When a pool cleaner's pump stops, the dirt in its filter chamber must not fall back out, so each opening needs a one-way valve that works by the flow alone. The opening is 120 by 22 mm, inside a flat raised frame of 125 by 27 mm. Three screws of 2.9 mm hold the valve along one long side: they stand 50 mm apart, on a line 20 mm from the opening's middle. In use about 145 litres a minute pass, at 0.9 m/s, and the valve should swing up to 60 degrees. It closes at every stop, in chlorinated water with sand and hair. With 18,000 needed a year, it should cost almost nothing.

A hinge with a pin would jam on sand and hair. A flat sheet of rubber that bends along its screws has no joint at all, and EPDM lasts in chlorine. It is cut from sheet on a steel-rule die, holes included, in one stroke.

The sheet is 1.5 mm thick, thin enough to bend in a slow flow of 0.9 m/s; the opening angle is to be tested. It measures 132 by 40 mm. That covers the frame and passes it by 3.5 mm at the ends and 1.5 mm at the free edge, so a small error in placing it does not open a leak.

The three 3.2 mm holes lie 5 mm from the fixed edge, and the frame begins 6.5 mm beyond their line, which leaves a free strip that acts as the hinge. The corners have a 4 mm radius.

The part in CadQuery (millimetres):

```python
"""Flap. A one-way valve at an intake or a drain; its origin lies on its middle screw."""

import cadquery as cq

FLAP_L, FLAP_Y, FLAP_T, FLAP_SCREW_Y, FLAP_SCREWS = 132, (64, 104), 1.5, 69, (-50, 0, 50)
FLAP_CORNER, FLAP_HOLE = 4, 3.2
FLAP_HOLES = [(x, 0) for x in FLAP_SCREWS]

flap = (
    cq.Workplane("XY")
    .center(0, sum(FLAP_Y) / 2 - FLAP_SCREW_Y)
    .rect(FLAP_L, FLAP_Y[1] - FLAP_Y[0])
    .extrude(FLAP_T)
    .edges("|Z")
    .fillet(FLAP_CORNER)
)
holes = cq.Workplane("XY").pushPoints(FLAP_HOLES).circle(FLAP_HOLE / 2).extrude(FLAP_T)

result = flap.cut(holes)
```
